The junction box of a robot needs a rear wall that bolts to the base and carries the wiring parts; x counts from the base's centreline, z from its underside. The base offers M6 threads at x ±88, z 28 and 118, M5 earth threads at x ±24, z 137, and a cable window 140 × 100 mm from z 20 up. The wall takes an M40 gland at x 44, z 50, a battery on M3 screws at x −115, z 55 and 125, a circuit board on 4.2 mm press-in standoffs at x 84 and 120, z 44 and 136, and four M5 pillars at x ±128, z 25 and 155, which hold a box 284 × 160 mm from z 10, its 2 mm rim pressed into a 10 mm foam strip, against oil mist. The wall is made 200 times a year.

Everything here is a hole in a flat wall, so the part is one laser-cut plate of S235, powder-coated. A circle of 24 mm round each of the two earth holes is masked on the box's side, and on the rear all that lies on the base, x ±110 and up to z 160: the M5 screws clamp the robot's earth lugs there, and these need bare steel, not an insulating coat that also creeps and lets the screw go slack. Two bare circles on the rear would not do, since the coat round them would hold the plate off the base.

I make it 4 mm thick because the pillars and the battery screw straight into it: that gives an M5 thread five turns and needs no nuts. The outline is 288 × 164 mm, 2 mm past the box on every side, so that the rim lands on the foam and not on its edge.

The base's screws pass through 6.6 and 5.5 mm holes and the gland through 40.5 mm. Only the four standoff holes are reamed, since the standoffs are pressed in. The corners have a 4 mm radius.

CAD program (build123d, mm):

```python
"""Back plate. Screwed to the base's neck; carries the harness's gland, the battery and its board."""

import math
from collections import namedtuple
from build123d import *

STAND_H = 440
PITCH = {3: 0.5, 4: 0.7, 5: 0.8, 6: 1, 8: 1.25, 10: 1.5, 12: 1.75, 16: 2}
CORE = {3: 2.5, 4: 3.3, 5: 4.2, 6: 5, 8: 6.8, 10: 8.5, 12: 10.2}
CLEAR = {3: 3.4, 4: 4.5, 5: 5.5, 6: 6.6, 8: 9, 10: 11, 16: 18}
NECK_Y = -212
BOX_W = 284
BOX_Z0 = 10
BOX_Z1 = 170
BACK_T = 4
BACK_EDGE = 2
PILLAR_PITCH = (256, 130)
PILLAR_THREAD = 8
GRIP_AT = (44, 50)
GRIP_D = 40
EARTH_AT = ((-24, 137), (24, 137))
EARTH_M = 5
LUG_T = 1
BOARD_X = 102
BOARD_T = 1.6
BOARD_HOLES = (36, 92)
STANDOFF_D = 4.2
STANDOFF_L = 16
BATTERY_X = -115
BATTERY_EARS = 70
UP = Vector(0, 0, 1)
RIGHT = Vector(1, 0, 0)
FRONT = Vector(0, 1, 0)
BACK = Vector(0, -1, 0)


def facing(way, x=0, y=0, z=0, across=None):
    """A plane at x, y, z that looks along way."""
    return Plane((x, y, z), across or (FRONT if way.X else RIGHT), way)


def on(plane, points, height=0):
    return [plane.from_local_coords((u, v, height)) for u, v in points]


def grid(w, h, u=0, v=0):
    return [(u + a * w / 2, v + b * h / 2) for a, b in ((-1, -1), (1, -1), (1, 1), (-1, 1))]


def rect(u0, u1, v0, v1, r=0):
    return [(u0, v0, r), (u1, v0, r), (u1, v1, r), (u0, v1, r)]


def oblong(w, h, r=0, u=0, v=0):
    return rect(u - w / 2, u + w / 2, v - h / 2, v + h / 2, r)


BASE = Pos(0, 0, STAND_H)
BACK_FACE = facing(BACK, y=NECK_Y)
GRIP = facing(FRONT, GRIP_AT[0], NECK_Y, GRIP_AT[1], UP)
BOX_MID = (BOX_Z0 + BOX_Z1) / 2
BOX_H = BOX_Z1 - BOX_Z0


class Screws(namedtuple("Screws", "name frame way spots size grip length through kind", defaults=(0, "ISO4762"))):
    """Spots lie on the tapped face, way points to the heads; through is the thickness that is tapped right through."""

    @property
    def thread(self):
        return self.through or math.ceil(self.length - self.grip + 2 * PITCH[self.size])

    @property
    def deep(self):
        return self.through or math.ceil(self.thread + 2 * PITCH[self.size])


BACK_SCREWS = Screws("Back plate screw", BASE, BACK, on(BACK_FACE, grid(176, 90, 0, 73)), 6, BACK_T, 16, 14)
EARTH_SCREWS = Screws("Earth screw", BASE, BACK, on(BACK_FACE, EARTH_AT), EARTH_M, BACK_T + LUG_T, 16, BACK_SCREWS.through)
PILLARS = Screws("Pillar", BASE, BACK, on(BACK_FACE, grid(*PILLAR_PITCH, 0, BOX_MID), BACK_T), 5, 0, PILLAR_THREAD, BACK_T)
BOARD_SCREWS = Screws("Board screw", BASE, BACK, on(BACK_FACE, grid(*BOARD_HOLES, BOARD_X, BOX_MID), STANDOFF_L), 3, BOARD_T, 8)
BATTERY_SCREWS = Screws("Battery screw", BASE, BACK, on(BACK_FACE, [(BATTERY_X, BOX_MID + s * BATTERY_EARS / 2) for s in (-1, 1)], BACK_T), 3, 3, 8, BACK_T)
ADD = Mode.ADD
CUT = Mode.SUBTRACT


def outline(points, inset=0):
    """A sketch from corners (u, v) or (u, v, radius); a sketch stays as it is."""
    with BuildSketch(mode=Mode.PRIVATE) as s:
        if isinstance(points, list):
            turn = sum(a[0] * b[1] - a[1] * b[0] for a, b in zip(points, points[1:] + points[:1]))
            Polygon(*[p[:2] for p in points[:: 1 if turn > 0 else -1]], align=None)
            for p in points:
                if len(p) > 2 and p[2]:
                    fillet(s.vertices().sort_by_distance((*p[:2], 0))[0], p[2])
        else:
            add(points)
        if inset:
            offset(amount=-inset)
    return s.sketch


def prism(points, plane, a, b, mode=ADD, draft=0, inset=0):
    """Extrudes an outline from height a to b above the plane; with draft it narrows toward b."""
    extrude(plane.offset(a) * outline(points, inset), abs(b - a), dir=plane.z_dir * math.copysign(1, b - a), taper=draft, mode=mode)


def rounds(spots, way, d, a, b, mode=CUT):
    """Round holes, or with ADD bosses, from a to b along way."""
    with Locations(*[Plane(spot + way * min(a, b), z_dir=way) for spot in spots]):
        Cylinder(d / 2, abs(b - a), align=(Align.CENTER, Align.CENTER, Align.MIN), mode=mode)


def disc(plane, d, a, b, mode=ADD):
    rounds([plane.origin], plane.z_dir, d, a, b, mode)


def clear(s, counterbore=0, depth=0):
    rounds(s.spots, s.way, CLEAR[s.size], -1, s.grip + 1)
    if counterbore:
        rounds(s.spots, s.way, counterbore, s.grip, s.grip + depth)


def tapped(s):
    rounds(s.spots, s.way, s.size, -s.thread, 0)
    if not s.through:
        rounds(s.spots, s.way, CORE[s.size], -s.deep, 0)


def back_outline():
    return oblong(BOX_W + 2 * BACK_EDGE, BOX_H + 2 * BACK_EDGE, 4, 0, BOX_MID)


with BuildPart() as p:
    prism(back_outline(), BACK_FACE, 0, BACK_T)
    disc(GRIP, GRIP_D + 0.5, -BACK_T, 0, CUT)
    clear(BACK_SCREWS)
    clear(EARTH_SCREWS)
    rounds(BOARD_SCREWS.spots, BACK, STANDOFF_D, -STANDOFF_L, 0)
    tapped(PILLARS)
    tapped(BATTERY_SCREWS)

result = p.part
```
